Between a drone's heat sink and the landing pylon below it, this ring encloses a power converter and passes all landing and tether loads. From the tether's axis (x aft), the converter, which is sealed to IP67, hangs from the heat sink and measures 61 mm along x, 54 mm across and 15 mm deep; four M4 screws run up from the pylon at x ±9, y ±31.5 into the heat sink, whose underside is about 90 mm square and has seven cooling grooves on each side, 5 mm wide at a pitch of 9.5 mm about x 0, that reach in to y ±35.5; and the pylon's head has a spigot of 61.4 × 54.4 mm, 2 mm high, that needs centring. The winch pulls down with 100 N, and a leg that touches first tips the joint with 20 N·m. It stands in rain and in full view, and 100 are made each year.

Four M4 screws clamp the ring, and the joint must stay tight against 20 N·m. Aluminium doesn't creep under their preload as plastic would, so the collar is milled from 6061-T6 and anodised blue against weather.

Its height is 18 mm: 15 for the converter, 2 for the spigot, and 1 mm between them. The outline is 70 × 80 mm, inside the heat sink's except at the grooves. These cross the collar's wall, and the four outer ones on each side open up to 0.5 mm into its room. Rain can get in there, so the collar doesn't seal, and the converter relies on its own IP67 sealing.

The opening is 62 mm long, which leaves the converter 0.5 mm and the spigot 0.3 mm a side. Two lugs, 28 mm wide, reach in to y ±27.5. They hold the screws' holes and guide the spigot crosswise. Elsewhere the opening widens to 72 mm and leaves a wall of 4 mm, which saves weight.

Inner corners have a radius of 3.5 mm for the cutter. Outline, opening and holes are cut from above; a second set-up finishes the underside. The outer edges have 0.8 mm chamfers.

CAD program (OpenSCAD, mm):

```openscad
// Collar. Houses the converter, and is clamped between the pylon's head and the cooler.

$fn = 96;
eps = 0.01;

SIDES = [1, -1];
M4_CLEAR = 4.5;
COLLAR = [70, 80];
COLLAR_H = 18;
COLLAR_R = 7;
COLLAR_EDGE = 0.8;
COLLAR_BORE = [62, 72];  // hollow for the converter
COLLAR_BORE_R = 3.5;
COLLAR_LUG = [28, 27.5];  // width of the two lugs in it, and where they begin
PYLON_SCREWS = [for (a = SIDES, b = SIDES) [a * 9, b * 31.5]];  // through head and collar into the cooler


// Round holes, from low to high.
module holes(places, diameter, low, high) {
    for (p = places)
        translate([p[0], p[1], low - eps])
            cylinder(d = diameter, h = high - low + 2 * eps);
}

// Rounded block, chamfered around its top and bottom.
module collar_body() {
    hull()
        for (a = SIDES, b = SIDES)
            translate([a * (COLLAR[0] / 2 - COLLAR_R), b * (COLLAR[1] / 2 - COLLAR_R), 0]) {
                cylinder(r = COLLAR_R - COLLAR_EDGE, h = COLLAR_H);
                translate([0, 0, COLLAR_EDGE])
                    cylinder(r = COLLAR_R, h = COLLAR_H - 2 * COLLAR_EDGE);
            }
}

module collar_hollow() {
    offset(r = COLLAR_BORE_R) offset(delta = -COLLAR_BORE_R)  // outer corners
        offset(r = -COLLAR_BORE_R) offset(delta = COLLAR_BORE_R)  // inner corners
            difference() {
                square(COLLAR_BORE, center = true);
                for (b = SIDES)
                    translate([0, b * (COLLAR_LUG[1] + COLLAR[1] / 2)])
                        square([COLLAR_LUG[0], COLLAR[1]], center = true);
            }
}

module collar() {
    difference() {
        collar_body();
        translate([0, 0, -eps])
            linear_extrude(COLLAR_H + 2 * eps)
                collar_hollow();
        holes(PYLON_SCREWS, M4_CLEAR, 0, COLLAR_H);
    }
}

collar();
```
